This housing covers a tube mixer's drive, carries its motor and steadies two posts; measured from the motor axis at the deck's top (x across, y forward, z up), the base lies at z -88, 375 wide, from y -90 to 96, with M5 screws at x 0 and ±114, y -82.5. A separate cover closes the front from y 98, with M5 screws at x 0 and ±136, y 89; the motor has a 22 mm spigot and M4 screws at (±24.75, ±24.75), and hangs under a 3 mm steel plate, 120 mm square, that is spot-welded beneath the deck to spread its pull; columns at (±136, ±64), 30 mm across below z -13, pass the deck with 19 mm tops that orbit by 1.8; 22 mm posts stand at x ±175.5, held by M6 U-bolts at y ±14.5, z -15. The rear takes an inlet (27.5 x 31, screws 36 apart) at x -60, z -62, an M4 earth screw at (-90, -62), and 27.2 x 12.2 plugs at (-60, -22) and (68, -62.5). Posts sway with 93 N, the motor with 234 N; 1,200 yearly.

At 1,200 a year a bent sheet needs no press tool. I use 1.5 mm steel with one inside radius of 1.5 mm, powder coated against cleaning. Powder insulates and could cut the housing off from protective earth, so the earth screw's seat inside the rear wall is masked, 10 mm across, before coating; the screw's 8 mm toothed washer then bears on bare steel. The steel plate beneath the deck is a part of its own, spot-welded on before coating, so this model leaves it out.

Deck and sides form a channel 384 mm wide, with its inner faces 3 mm outside the base's widest outline. The rear wall laps the sides, and both seams are welded over their height. Without them the posts' sway would reach the rear wall only through the deck's corners. An 18 mm flange at the wall's foot takes three clinch nuts for the base screws; it is cut away round the two rear columns.

The column holes are 35 mm, so a 19 mm top keeps 6.2 mm while orbiting. The post holes are 23.8 mm, which leaves 0.9 mm round the post and 1.6 mm of flat sheet before the side bend.

The model, in CadQuery:

```python
"""Housing. Heights of the rear openings and U-bolts are given from the bench, 109 mm below the deck's top."""

import cadquery as cq

SIDES = (1, -1)
BASE_T = 12
FOOT_H = 9
BASE_TOP = FOOT_H + BASE_T
SHEET, BEND_R = 1.5, 1.5
CASE_W, CASE_H, CASE_REAR, CASE_FRONT = 384, 88, -92, 98
REAR_FLANGE, SEAM = 18, 0.3
DECK_Z = BASE_TOP + CASE_H
REAR_SCREWS = [(x, -82.5) for x in (-114, 0, 114)]
COVER_SCREWS = [(x, 89) for x in (-136, 0, 136)]
CLINCH_HOLE = 6.4  # for M5 clinch nuts
INLET_AT, INLET_CUT, INLET_SCREWS = (-60, 47), (27.5, 31), 36  # x, z on the rear wall
EARTH_AT = (-90, 47)  # its seat inside the wall is masked, 10 across, before powder coating
UPPER_PLUG_AT = (-60, 87)
LOWER_PLUG_AT = (68, 46.5)
SNAP_CUT = (27.2, 12.2)  # cut-out for both plugs
REAR = cq.Plane.named("XZ", (0, CASE_REAR, -DECK_Z))
MOTOR_PILOT = 22
MOTOR_PCD = 70
SUPPORTS = [(s * 136, t * 64) for s in SIDES for t in SIDES]
SUPPORT_HOLE = 35
MOUNT_D = 30
POST_SPAN = 351
POST_HOLE = 23.8  # keeps clear of the bend
U_BOLT_Z, U_BOLT_R = 94, 14.5  # clamps each post to its side wall


def block(x, y, z, at):
    """A box centred in x, with its rear lower edge at this point."""
    return cq.Workplane("XY", origin=at).box(x, y, z, centered=(True, False, False))


# Both rear seams are TIG welded over their height and dressed flush, as they carry the sway of the posts; the beads are not drawn
w, bend, low = CASE_W / 2, SHEET + BEND_R, -CASE_H
depth = CASE_FRONT - CASE_REAR - bend

# the deck's top is z = 0
deck_and_sides = (
    block(CASE_W, depth, CASE_H, (0, CASE_REAR + bend, low))
    .edges("|Y and >Z")
    .fillet(bend)
    .cut(
        block(CASE_W - 2 * SHEET, depth, CASE_H - SHEET, (0, CASE_REAR + bend, low))
        .edges("|Y and >Z")
        .fillet(BEND_R)
    )
)
rear_wall = (
    block(2 * (w - bend), REAR_FLANGE, CASE_H, (0, CASE_REAR, low))
    .edges("|X and <Y")
    .fillet(bend)
    .cut(
        block(
            2 * (w - bend),
            REAR_FLANGE - SHEET,
            CASE_H - 2 * SHEET,
            (0, CASE_REAR + SHEET, low + SHEET),
        )
        .edges("|X and <Y")
        .fillet(BEND_R)
    )
)
housing = deck_and_sides.union(rear_wall)

# the rear wall laps the sides
housing = housing.union(block(CASE_W, SHEET, CASE_H - 2 * bend, (0, CASE_REAR, low + bend)))
for s in SIDES:
    housing = housing.union(
        block(SHEET, bend, CASE_H - bend, (s * (w - SHEET / 2), CASE_REAR + SHEET + SEAM, low))
    )

flange_cuts = (
    cq.Workplane("XY", origin=(0, 0, low))
    .pushPoints(SUPPORTS)  # room for the rear supports
    .circle(MOUNT_D / 2 + 2)
    .pushPoints(REAR_SCREWS)
    .circle(CLINCH_HOLE / 2)
    .extrude(SHEET)
)
deck_cuts = (
    cq.Workplane("XY")
    .circle(MOTOR_PILOT / 2 + 0.15)
    .polarArray(MOTOR_PCD / 2, 45, 360, 4)
    .circle(2.25)
    .pushPoints(SUPPORTS)
    .circle(SUPPORT_HOLE / 2)
    .pushPoints([(s * POST_SPAN / 2, 0) for s in SIDES])
    .circle(POST_HOLE / 2)
    .pushPoints(COVER_SCREWS)
    .circle(2.75)
    .extrude(-SHEET)
)
u_bolt_holes = (
    cq.Workplane("YZ")
    .pushPoints([(s * U_BOLT_R, U_BOLT_Z - DECK_Z) for s in SIDES])
    .circle(3.3)
    .extrude(w, both=True)
)
inlet = (
    cq.Workplane(REAR)
    .pushPoints([INLET_AT])
    .rect(*INLET_CUT)
    .extrude(-SHEET)
    .edges("|Y")
    .fillet(1.5)
)
rear_cuts = (
    cq.Workplane(REAR)
    .pushPoints([(INLET_AT[0] + s * INLET_SCREWS / 2, INLET_AT[1]) for s in SIDES])
    .circle(1.7)
    .pushPoints([EARTH_AT])
    .circle(2.15)
    .pushPoints([UPPER_PLUG_AT, LOWER_PLUG_AT])
    .rect(*SNAP_CUT)
    .extrude(-SHEET)
)

result = (
    housing.cut(flange_cuts)
    .cut(deck_cuts)
    .cut(u_bolt_holes)
    .cut(inlet)
    .cut(rear_cuts)
)
```
